A refrigerant tank has its only liquid valve on top, yet liquid has to be drawn from the bottom. This part leads from one to the other, on the tank's upright axis. Depths are from the top face of the steel boss that carries the valve.

- **Boss:** a 6.5 mm bore between depths of 14 and 30 mm. Above it is the valve's thread, which must stay free.
- **Tank floor:** at 358 mm. Liquid should be reached to within 10 mm of it.
- **Valve:** 4.95 mm bore. The way to it should be no narrower.
- **Joint:** gas from the top of the tank must not leak into the liquid at the boss.
- **Conditions:** R134a and oil, up to 30 bar, equal inside and outside; up to 60 °C; jolts when the cart is wheeled.
- 2,000 are made a year.

Nothing more than a straight length of tube is needed, so it is cut from standard copper tube, 6.35 mm outside with a 0.7 mm wall. The 4.95 mm bore equals the valve's and does not narrow the way.

The tube fills the boss's bore from 14 mm down, so it stays out of the thread. The play of 0.15 mm on the diameter suits a silver braze, which closes the joint to gas and holds the tube over 16 mm. Copper brazes well to the steel boss.

It is 338 mm long and ends at a depth of 352 mm, about 6 mm above the floor. The opening round its end is π × 4.95 × 6 = 93 mm², against 19 mm² in the bore, so the floor does not choke the flow.

Pressure is the same on both sides and does not load the wall. The 322 mm that hang free weigh only about 36 g, so the tube needs no second support.

The part in FreeCAD (millimetres):

```python
"""Dip tube. z = 0 is its upper end, 14 mm below the boss's top face, and z points down into the tank."""

import FreeCAD as App
import Part
from FreeCAD import Vector

DIP_L = 338
PIPE_D = 6.35
PIPE_WALL = 0.7
PIPE_BORE = PIPE_D - 2 * PIPE_WALL

ring = Part.makeCylinder(PIPE_D / 2, DIP_L).cut(Part.makeCylinder(PIPE_BORE / 2, DIP_L))

result = ring
Part.show(result)
```
